Behind a toy robot's face sits one red 5 mm LED. The visor must make the whole eye opening glow and hide the wiring.

- Opening in the face: an ellipse 33.2 × 16.2 mm. Its seat is a flat rim inside the head, 36 × 19 mm outside, which is the datum.
- The face's skin stands 9.9 mm ahead of the seat at the middle of the opening and 11.4 mm at its lower edge, but only about 5.3 mm at its two ends. A bezel round the opening stands 0.9 mm higher. The visor should follow the skin.
- The LED is 8.6 mm long with a 5.8 mm collar at its back. It has no other holder and must point straight ahead from the middle.
- The visor goes in from inside the head and mustn't push out or in under a child's thumb.
- Make 100,000 a year.

The visor has to glow red and hold the lamp, so one moulding in translucent red polystyrene, with a diffusing pigment, is to do both.

Its front is part of a sphere of 33.3 mm radius, centred 11 mm below the opening's middle and 21.5 mm behind the seat. That brings it to 9.9 mm at the middle, 11.6 mm at the lower edge and 5.3 mm at the two ends, where the skin stands at 9.9, 11.4 and 5.3 mm. A sphere of 26.8 mm radius, centred 15.5 mm behind the seat, would suit the middle and the lower edge too, but leave the ends at 3.9 mm, some 1.4 mm below the skin. The ellipse is 32.9 × 15.9 mm at its foot, with drafted sides. A flange 1.4 mm thick, 35.6 × 18.6 mm, bears on the seat, so the visor can't come out of the head, and cement keeps it from going in.

The shell is 1.6 mm thick at the front. Crossed grooves, 0.7 mm wide, 0.4 mm deep and 4 mm apart, break up the view, but they cover only a third of the front, so it is the pigment that must hide the wiring. A tube 7.6 mm across rises to the front wall from 13.2 mm behind the seat. Its 5.25 mm socket centres the LED and points it ahead. The 5 mm LED is loose in it, so a drop of cement at the collar must hold it.

The tube is so long because the visor must glow from end to end. With its tip 0.8 mm behind the front wall, an LED with a usual 30° beam lights a spot some 6 mm wide in an opening of 33 mm. A wider beam alone won't do: the tip then stands 7.4 mm ahead of the seat and the ends, 16 mm from the middle, only 5.3 mm, so they lie behind it. So the LED sits 13 mm further back, with its tip 10.9 mm behind the ends. The electronics' designer is asked for a diffused 5 mm LED with a 120° beam, which spreads 16 mm to each side within 9.2 mm. The tube has a slit along its whole length on the left and on the right, which lets the light out to the ends but not the LED. The slits are 4 mm wide at the back, where they are open, and narrow a little towards the front, so the mould's core draws straight out of them. A sample must show that the ends light up too, and that the tube, 1.6 mm thick where it meets the front, leaves no sink mark there.

The part in CadQuery (millimetres):

```python
"""Visor."""

import math
import cadquery as cq

DRAFT = 1.0
RIB_DRAFT = 0.6
VISOR_Z = 270.5
VISOR = (33, 16)
VISOR_SEAT = 15.5
VISOR_BALL = (33.3, 259.5, 27.3)  # follows the face's skin out to the ends of the eye
LATTICE, LATTICE_W, LATTICE_H, LATTICE_LINES, LENS_WALL = 4, 0.7, 0.4, 7, 1.6
LENS_FLANGE, LENS_FLANGE_T, LED_TUBE_D, LED_SOCKET_D, LED_DEPTH = 2.6, 1.4, 7.6, 5.25, 21.4  # the socket takes a 5 mm (T-1 3/4) LED, far enough back for a 120 degree beam to reach the ends
LED_SLIT = 4  # lets the light out to the ends, but not the LED


def lean(height, angle=DRAFT):
    return abs(height) * math.tan(math.radians(angle))


def oval(size, h0, h1):
    """An oval prism from height h0 up to h1, which narrows by the draft on the way."""
    g = lean(h1 - h0)
    return (
        cq.Workplane("XY", origin=(0, 0, h0))
        .ellipse(size[0] / 2, size[1] / 2)
        .workplane(offset=h1 - h0)
        .ellipse(size[0] / 2 - g, size[1] / 2 - g)
        .loft(ruled=True)
    )


def grown(size, by):
    return size[0] + by, size[1] + by


def lens_dome(z, seat, ball, inward):
    r, ball_z, top = ball
    plane = cq.Plane(origin=(0, ball_z - z, top - r - seat), xDir=(0, 0, -1), normal=(1, 0, 0))
    return cq.Workplane(plane).sphere(r - inward)


def lens(size, z, seat, ball):
    """A red lens with a lattice, which is cemented on its seat from inside. It looks along +z."""
    lattice_w, lattice_h = grown(size, -2)
    lattice = cq.Workplane("XY")
    for angle in (45, -45):
        lines = (
            cq.Workplane("XY")
            .transformed(rotate=(0, 0, angle))
            .rarray(LATTICE, 1, LATTICE_LINES, 1)
            .rect(LATTICE_W, 40)
            .extrude(15)
        )
        lattice = lattice.add(lines) if lattice.size() == 0 else lattice.union(lines)
    lattice = lattice.intersect(
        cq.Workplane("XY", origin=(0, 0, -1)).ellipse(lattice_w / 2, lattice_h / 2).extrude(17)
    ).cut(lens_dome(z, seat, ball, LATTICE_H))

    flange_w, flange_h = grown(size, LENS_FLANGE)
    flange = cq.Workplane("XY").ellipse(flange_w / 2, flange_h / 2).extrude(-LENS_FLANGE_T)
    inside = oval(grown(size, -2.8), -LENS_FLANGE_T, 15).intersect(lens_dome(z, seat, ball, LENS_WALL))
    return (
        oval(grown(size, -0.1), 0, 15)
        .intersect(lens_dome(z, seat, ball, 0))
        .union(flange)
        .cut(inside)
        .cut(lattice)
    )


def lamp_seat():
    r, ball_z, top = VISOR_BALL
    return round(top - r - VISOR_SEAT + math.sqrt((r - LENS_WALL) ** 2 - (VISOR_Z - ball_z) ** 2) - LED_DEPTH, 1)


seat_plane = cq.Workplane("XY", origin=(0, 0, lamp_seat()))
tube_height = 15 - lamp_seat()
socket = seat_plane.circle(LED_SOCKET_D / 2).extrude(tube_height, taper=RIB_DRAFT)
# one cut makes the slits on the left and on the right
slits = seat_plane.rect(2 * LED_TUBE_D, LED_SLIT).extrude(tube_height, taper=RIB_DRAFT)
tube = (
    seat_plane.circle(LED_TUBE_D / 2)
    .extrude(tube_height, taper=-RIB_DRAFT)
    .intersect(lens_dome(VISOR_Z, VISOR_SEAT, VISOR_BALL, LENS_WALL / 2))
    .cut(socket)
    .cut(slits)
)
visor = lens(VISOR, VISOR_Z, VISOR_SEAT, VISOR_BALL).union(tube)

result = visor
```
